A small teaching robot runs on two of these, each with a rubber tyre of 36.5 mm bore and 10 mm width that has an inner groove 2.4 mm wide and 1 deep in its middle. It sits on a gear motor's steel shaft, 3 mm in diameter and 2.5 over the flat. Measured from the gearbox's face, the shaft ends at 11 mm, the flat runs from 2 to 11, a fixed cover reaches 1.35, and the tyre's middle is at 7. The wheel carries 1.3 N and at most 0.06 N m, and must go on and off by hand, with 20 to 50 N. Pupils also want to fix building-block pins (4.8 mm) to it. Yearly need: 40,000.

Torque and grip are separate jobs in the bore. The flat carries the torque: 0.06 N m at 1.1 mm from the axis is about 55 N, spread over some 8.5 mm of length, which ABS bears. The round part is 3.1 mm and slides. Opposite the flat, two crush ribs, 3 mm long and 0.1 mm tight, press the flats together. I expect about 40 N to pull it off, if the bore is held to 0.05 mm each way; that needs testing.

A cone at the inner end seats on the step where the shaft's flat begins, so the hub stops 0.35 mm short of the cover.

The rim is 37.5 mm, which stretches the tyre by 1 mm, and a ridge fills its groove. The mould parts in the middle of the rim, where the tyre hides the line and the gate. Six forked spokes, 1.4 mm thick, keep the sections thin. Three of their eyes have 4.8 mm bores for the block pins.

The model, in FreeCAD:

```python
"""Wheel hub. The origin is on the axis in the middle of the rim, 7 mm from the gearbox's face; z points along the shaft, away from the motor."""

import math
import FreeCAD as App
import Part
from FreeCAD import Vector

SIDES = (1, -1)  # left, right
DRAFT = 1  # of the mouldings, degrees
SLOPE = math.tan(math.radians(DRAFT))
WHEEL_W = 10
RIM_D, RIM_BORE = 37.5, 33
RIDGE_H, RIDGE_W = 1, 2.4  # keeps the tyre on the rim
SPOKES, SPOKE_W, SPOKE_RECESS, FORK_ANGLE, FORK_INSET = 6, 1.4, 0.5, 19, 1.5
WINDOW_R = 0.4  # fillets in the corners of the windows, at the parting plane
EYE_R, BIG_EYE, SMALL_EYE = 10.5, (7.4, 4.8), (5.2, 2.8)  # outside, bore; 4.8 takes a building-block pin
NAVE_D, NAVE_IN, CROWN = 7.4, 0.3, 0.8  # the nave stands proud of the rim on both sides
HUB_PLAY = 0.1  # the D bore slides on the shaft, and its flat carries the torque
RIB_R, RIB_L, RIB_RAMP, RIB_CRUSH, RIB_ANGLE = 0.25, 3, 1, 0.1, 45  # two crush ribs press the flats together; the wheel goes on and off with about 40 N
SHAFT_D = 3
SHAFT_FLAT = 2.5

AXIS = Vector(0, 0, 1)
ORIGIN = Vector(0, 0, 0)


def polar(radius, angle, centre=ORIGIN):
    return centre + Vector(radius * math.cos(math.radians(angle)), radius * math.sin(math.radians(angle)), 0)


def towards(start, direction, length):
    return start + Vector(direction).normalize() * length


def meet(start, angle, centre, radius, way=1):
    """Where a line meets a circle: at the far end (way 1) or the near end (-1)."""
    along = polar(1, angle)
    d = start - centre
    b = d.dot(along)
    return start + along * (way * math.sqrt(b * b - d.dot(d) + radius * radius) - b)


def turned(points):
    """Revolve a profile of (radius, z) points about the axis."""
    points = [Vector(r, 0, z) for r, z in points]
    return Part.Face(Part.makePolygon(points + points[:1])).revolve(ORIGIN, AXIS, 360)


def outline(corners, r):
    """Wire of a window with corner radius r. Each corner, counterclockwise, has the centre of its fillet,
    the centre of the arc to the next corner (None for a line), and 1 if the window is inside that arc, else -1."""
    sides = []
    for (p, centre, way), (q, _, _) in zip(corners, corners[1:] + corners[:1]):
        if centre is None:
            out = (q - p).cross(AXIS).normalize() * r
            a, b = p + out, q + out
            sides.append((Part.LineSegment(a, b), a, b, q))
        else:
            radius = (p - centre).Length + way * r
            a = towards(centre, p - centre, radius)
            b = towards(centre, q - centre, radius)
            middle = towards(centre, p + q - centre * 2, radius)
            sides.append((Part.Arc(a, middle, b), a, b, q))
    edges = []
    for (side, _, b, q), (_, a, _, _) in zip(sides, sides[1:] + sides[:1]):
        fillet = Part.Arc(b, towards(q, a + b - q * 2, r), a)
        edges += [side.toShape(), fillet.toShape()]
    return Part.Wire(edges)


half = WHEEL_W / 2
depth = half + 1
eyes = [(90 + k * 360 / SPOKES, *(SMALL_EYE if k % 2 else BIG_EYE)) for k in range(SPOKES)]


def flank(eye, s):
    """Fillet centres on one side of a spoke: nave, eye, fork at the eye, fork at the rim; then the last two inside the fork."""
    angle, outside, bore = eye
    centre = polar(EYE_R, angle)
    clear = SPOKE_W / 2 + WINDOW_R
    eye_r = outside / 2 + WINDOW_R
    rim_r = RIM_BORE / 2 - WINDOW_R
    spoke = polar(clear, angle + s * 90)
    fork_angle = angle + s * FORK_ANGLE
    fork = polar(outside / 2 - FORK_INSET, angle + s * 90, centre)
    outer = polar(clear, fork_angle + s * 90, fork)
    inner = polar(clear, fork_angle - s * 90, fork)
    return (
        meet(spoke, angle, ORIGIN, NAVE_D / 2 + WINDOW_R),
        meet(spoke, angle, centre, eye_r, -1),
        meet(outer, fork_angle, centre, eye_r),
        meet(outer, fork_angle, ORIGIN, rim_r),
        meet(inner, fork_angle, centre, eye_r),
        meet(inner, fork_angle, ORIGIN, rim_r),
    )


windows = []  # what is open between nave, spokes and rim, in the parting plane
openings = []
for k, eye in enumerate(eyes):
    following = eyes[(k + 1) % SPOKES]
    centre, next_centre = polar(EYE_R, eye[0]), polar(EYE_R, following[0])
    left, right, beyond = flank(eye, 1), flank(eye, -1), flank(following, -1)
    windows.append([  # between two spokes
        (left[0], None, 0), (left[1], centre, -1), (left[2], None, 0), (left[3], ORIGIN, 1),
        (beyond[3], None, 0), (beyond[2], next_centre, -1), (beyond[1], None, 0), (beyond[0], ORIGIN, -1),
    ])
    windows.append([  # in the fork from the eye to the rim
        (right[4], None, 0), (right[5], ORIGIN, 1), (left[5], None, 0), (left[4], centre, -1),
    ])
    bore = eye[2]
    openings.append(Part.makeCone(bore / 2, bore / 2 + depth * SLOPE, depth, centre))
for corners in windows:
    top = outline(corners, WINDOW_R + depth * SLOPE)
    top.translate(Vector(0, 0, depth))
    openings.append(Part.makeLoft([outline(corners, WINDOW_R), top], True, True))
opening = Part.makeCompound(openings)

# it runs out in a ramp at each end
end = [(RIB_R, RIB_L / 2), (RIB_R / 2, RIB_L / 2 + RIB_RAMP), (0, RIB_L / 2 + RIB_RAMP)]
rib = turned(end + [(r, -z) for r, z in reversed(end)])

rim = RIM_D / 2
side = [(rim + RIDGE_H, 0), (rim + RIDGE_H - 0.1, RIDGE_W / 2), (rim, RIDGE_W / 2), (rim - (half - 0.4) * SLOPE, half - 0.4), (rim - 0.5, half),
        (RIM_BORE / 2 + 0.8, half), (RIM_BORE / 2 + 0.4, half - SPOKE_RECESS)]
outside = [(NAVE_D / 2 - 0.5, half + CROWN), (0, half + CROWN)]
inside = [(0, -half - NAVE_IN), (NAVE_D / 2 - 0.6, -half - NAVE_IN), (NAVE_D / 2 - 0.4, SPOKE_RECESS - half)]
hub = turned(side + outside + inside + [(r, -z) for r, z in side[:0:-1]])
hub = hub.cut(opening)
hub = hub.cut(opening.mirror(ORIGIN, AXIS))

# D bore for the 3 mm motor shaft
d_bore = Part.makeCylinder((SHAFT_D + HUB_PLAY) / 2, 2 * WHEEL_W, Vector(0, 0, -WHEEL_W))
d_bore = d_bore.cut(Part.makeBox(NAVE_D, SHAFT_D, 2 * WHEEL_W, Vector(-NAVE_D / 2, SHAFT_FLAT - SHAFT_D / 2, -WHEEL_W)))
hub = hub.cut(d_bore)
for s in SIDES:
    hub = hub.fuse(rib.translated(polar(SHAFT_D / 2 + RIB_R - RIB_CRUSH, 270 + s * RIB_ANGLE)))
# lead-in; it seats on the end of the shaft's flat, clear of the cover
hub = hub.cut(Part.makeCone(SHAFT_D / 2 + NAVE_IN, 0.8, 1, Vector(0, 0, -half - NAVE_IN)))

result = hub.removeSplitter()
Part.show(result)
```
